- Sits between the rod's shoulder and the piston in a 25 mm pneumatic cylinder, and traps the ring magnet that trips position switches. Datum: the shoulder.
- Rod: 11.92 mm shoulder, then an 8.95 mm spigot 11 mm long. At least 3 mm of that must still enter the piston.
- Magnet: 24 x 16 x 3 mm, on the piston's front hub, which is 15.8 mm across.
- O-ring: 9 x 1 mm, round the spigot, in a 10.6 mm groove in the piston's front face. The groove is open toward the spacer, which must close it.
- Rubber bumper: 18 x 2 mm, on the rod ahead of the shoulder; it spreads when struck and needs backing.
- With the rod out, a 2 mm air hole in the bore wall lies 3.9 to 5.9 mm behind the shoulder and must stay open.
- Push through the stack: 491 N, 736 N at proof.
- 4,000 a year; light, since it moves with the rod.

The air hole and the spigot leave little choice of length. A spool 7.5 mm long puts its rear flange just behind the hole and still lets 3.5 mm of spigot into the piston.

Between two 1.5 mm flanges the hub is 18 mm across, which leaves 3.5 mm all round for air. The flanges are 23 mm: the rear one covers the magnet, whose bore is 16 mm, and the front one backs the 18 mm bumper as it spreads. They clear the bore by 1 mm a side, so air passes them too.

It is turned from 6061-T6 bar, which is light and doesn't short the magnet's field as steel would. The 9 mm bore is reamed to sit true on the spigot. One end has 0.3 mm chamfers and goes toward the shoulder. The other has none, so that it closes the O-ring's groove right up to the spigot.

The model, in build123d:

```python
"""Magnet spacer. Its rear face, on the piston, is at z = 0; the rod's shoulder is at z = 7.5."""

from build123d import *

BORE = 25
EDGE = 0.3  # chamfers on the rim and the bore, at the shoulder end
SPIGOT = 9
SPACER_L, SPACER_HUB_D = 7.5, 18  # the front air passes round the hub
SPACER_D, SPACER_FLANGE_T = 23, 1.5  # one flange traps the magnet, the other backs the front bumper as it spreads
UP = (Align.CENTER, Align.CENTER, Align.MIN)


def half_section(points, plane=Plane.XZ):
    """The sketch of a round feature, from its corners as (diameter, z)."""
    with BuildSketch(plane) as sketch:
        with BuildLine():
            Polyline([(d / 2, z) for d, z in points], close=True)
        make_face()
    return sketch.sketch


def ring_section(bore, outside, z0, z1):
    return half_section([(bore, z0), (outside, z0), (outside, z1), (bore, z1)])


with BuildPart() as spacer:
    Cylinder(SPACER_D / 2, SPACER_L, align=UP)
    Hole(SPIGOT / 2)
    chamfer(spacer.faces().sort_by(Axis.Z)[-1].edges(), EDGE)
    revolve(ring_section(SPACER_HUB_D, BORE, SPACER_FLANGE_T, SPACER_L - SPACER_FLANGE_T), axis=Axis.Z, mode=Mode.SUBTRACT)

result = spacer.part
```
